This is the last gear of a robot's wrist bend, and also the right-hand journal on which the tool's housing swings. Positions are along the bend axis, from the wrist centre outwards.

The housing has a 100 mm bore from 72 down to a floor at 68. In the floor, on a 78 mm circle, are eleven M10 threads and one 12 mm pin, 30° apart from 45°. A seal for a 100 mm shaft sits at 74 to 82, a 100 × 140 × 25 taper bearing at 82 to 107, and a 1 mm shim behind it. The driving pinion has 16 teeth, module 3, shift +0.3, from 109 to 155, with its axis 120 mm away, in eccentrics that shift it by up to 0.26 mm either way to set the play; I want 4:1. A 100 × 10 sealing cap keeps oil from the screws. The cover leaves 200 mm diameter, up to 156.

Torque: 1.2 kN m steady, 2 kN m peak. Build rate: 800 a year.

Gear and journal in one piece save a joint that would have to carry the full 2 kN m. Four to one gives 64 teeth, and 3 × (16 + 64) / 2 = 120 mm. The pinion's +0.3 shift is answered by −0.3 here, which keeps that distance. The tips reach 196.2 mm, inside the cover.

At peak the teeth carry 2,000 / 0.096 = 21 kN, so they are 44 mm wide, from 110 to 154.

The journal is 100.02 mm, a light press for the bearing, and its first 5 mm are 99.96 to slip into the housing. A 118 mm shoulder at 108 backs the shim.

A solid web from 68 to 120 takes eleven M10 screws of class 12.9, whose friction holds an estimated 2.9 kN m, and a hole for the pin that clocks it. Their heads lie in a 100 mm recess that the cap closes.

16MnCr5 is turned, hobbed and case-hardened. The flanks stay as hardened. The pinion's eccentrics make up for their growth, but not for their run-out: the play is set to 0.06 mm at the tightest spot, and is then about 0.1 mm on the mean. The journal is ground last, since the bearing sits and the seal runs on it. A wheel can't grind a sharp corner at the 118 mm shoulder, and a rounding left there would hold the shim off, so the journal ends in a relief groove, 2 mm wide and 0.3 mm deep, from 106 to 108. Only its first millimetre lies under the bearing, where the ring's own corner is rounded anyway.

CAD program (CadQuery, mm):

```python
"""Tilt gear."""

import math
import cadquery as cq


def polar(radius, angle):
    return (radius * math.cos(math.radians(angle)), radius * math.sin(math.radians(angle)))


def ring(radius, count, start=0):
    return [polar(radius, start + 360 * k / count) for k in range(count)]


CLEARANCE = {10: 11}
TIGHT = 0.02  # interference of bearing rings, keyed hubs, dowels and small pinion shanks
PLAY = 0.04
DOWEL_PLAY = 0.03  # an oversize reamer, in the piece that lifts off its dowels
SHIM = 1  # the middle one of a graded set; it is picked to preload a pair of taper bearings, or to place a bevel gear
RIM_5 = (3, 64, -0.3)
WRIST_BACKLASH = 0.05
RIM_5_FROM, RIM_5_WIDE = 110, 44  # flank pressure 1370 MPa at rated torque, with a load factor of 1.4
RIM_5_TO = RIM_5_FROM + RIM_5_WIDE
RIM_5_RELIEF = (2, 0.3)  # the groove at the journal's shoulder, in which the grinding wheel runs out: wide, deep
TILT_HALF = 72
TILT_SEAT = 68
RIM_5_PIN, *RIM_5_SPOTS = ring(39, 12, 45)
RIM_5_HEAD = 120  # where the heads of the M10 screws bear; their friction holds 2950 N m
LEAD = 0.5  # chamfer of every proud edge


def tip(size):
    return size[0] * (size[1] + 2 + 2 * size[2])


def flank_angle(module, teeth, shift, radius, thinned):
    """Half the angle that a 20 degree involute tooth covers at this radius."""
    pressure = math.radians(20)
    lean = math.acos(min(1, module * teeth / 2 * math.cos(pressure) / radius))
    return math.degrees((math.pi / 2 + 2 * shift * math.tan(pressure) - thinned / module) / teeth + math.tan(pressure) - pressure - math.tan(lean) + lean)


def tooth_gaps(module, teeth, shift, low, high):
    """The room between the teeth, out to a circle beyond their tips."""
    root, top = module * (teeth / 2 + shift - 1.25), module * (teeth / 2 + shift + 1.05)
    flank = [(r, flank_angle(module, teeth, shift, r, WRIST_BACKLASH)) for r in (root, (root + top) / 2, top)]
    gaps = cq.Workplane("XY", origin=(0, 0, low)).circle(tip((module, teeth, shift)) / 2 + 2)
    for k in range(teeth):
        middle = 360 * k / teeth
        rise, fall = ([polar(r, middle + s * a) for r, a in flank] for s in (-1, 1))
        gaps = gaps.lineTo(*rise[0]) if k else gaps.moveTo(*rise[0])
        gaps = gaps.threePointArc(rise[1], rise[2]).lineTo(*fall[2]).threePointArc(fall[1], fall[0])
    return gaps.close().extrude(high - low)


seat = 50 - PLAY / 2
journal = 50 + TIGHT / 2
relief = journal - RIM_5_RELIEF[1]
shoulder = 107 + SHIM
rim = tip(RIM_5) / 2

blank = (
    cq.Workplane("XZ")
    .polyline([
        (0, TILT_SEAT),
        (seat - LEAD, TILT_SEAT),
        (seat, TILT_SEAT + LEAD),
        (seat, TILT_HALF + 1),
        (journal, TILT_HALF + 1),
        (journal, shoulder - RIM_5_RELIEF[0]),
        (relief, shoulder - RIM_5_RELIEF[0]),
        (relief, shoulder),
        (59 - LEAD, shoulder),
        (59, shoulder + LEAD),
        (59, RIM_5_FROM),
        (rim - LEAD, RIM_5_FROM),
        (rim, RIM_5_FROM + LEAD),
        (rim, RIM_5_TO - LEAD),
        (rim - LEAD, RIM_5_TO),
        (50 + LEAD, RIM_5_TO),
        (50, RIM_5_TO - LEAD),
        (50, RIM_5_HEAD),
        (0, RIM_5_HEAD),
    ])
    .close()
    .revolve(360, (0, 0, 0), (0, 1, 0))
)

holes = (
    cq.Workplane("XY", origin=(0, 0, TILT_SEAT))
    .pushPoints(RIM_5_SPOTS)
    .circle(CLEARANCE[10] / 2)
    .extrude(RIM_5_HEAD - TILT_SEAT)
)
pin_hole = (
    cq.Workplane("XY", origin=(0, 0, TILT_SEAT))
    .center(*RIM_5_PIN)
    .circle((12 + DOWEL_PLAY) / 2)
    .extrude(RIM_5_HEAD - TILT_SEAT)
)

result = blank.cut(holes).cut(pin_hole).cut(tooth_gaps(*RIM_5, RIM_5_FROM, RIM_5_TO))
```
